Each small roller on the rim of a robot's wheel turns on a fixed, hardened pin 3 mm in diameter. The bush is the roller's bearing: a natural-rubber tread 18 mm long is moulded round it and must not come loose, and the whole sits between two nylon walls 20 mm apart that the rubber may not touch. The tread is 19 mm across, so the rubber needs most of that depth. A roller carries up to 220 N at up to 1,240 rpm, with grease in the bore and no seals. Make it for 19,800 pieces a year.

C360 brass suits all three jobs: it runs on a hardened pin, natural rubber bonds to it over a primer while curing, and it machines quickly from bar, which matters at 19,800 a year. The bush is a plain tube, drilled, reamed and parted off. Its outside stays as drawn, 6 mm, so only bore and ends are cut.

The length is 19.4 mm. That leaves 0.6 mm of end play between the walls and lets the brass stand 0.7 mm out of the rubber at each end, so brass runs on the nylon and no washers are needed.

Pressure on the pin is 220 / (3 × 19.4) = 3.8 MPa at 0.19 m/s, which greased brass bears but dry brass would not for long. The 3.1 mm bore leaves 0.1 mm for the grease film. The 1.45 mm wall leaves 6.5 mm of rubber at the crown.

The part in CadQuery (millimetres):

```python
"""Roller bush."""

import cadquery as cq

BUSH_D, BUSH_BORE, BUSH_L = 6, 3.1, 19.4  # its ends stand out of the rubber, and run on the nylon walls

result = (
    cq.Workplane("XY")
    .workplane(offset=-BUSH_L / 2)
    .circle(BUSH_D / 2)
    .circle(BUSH_BORE / 2)
    .extrude(BUSH_L)
)
```
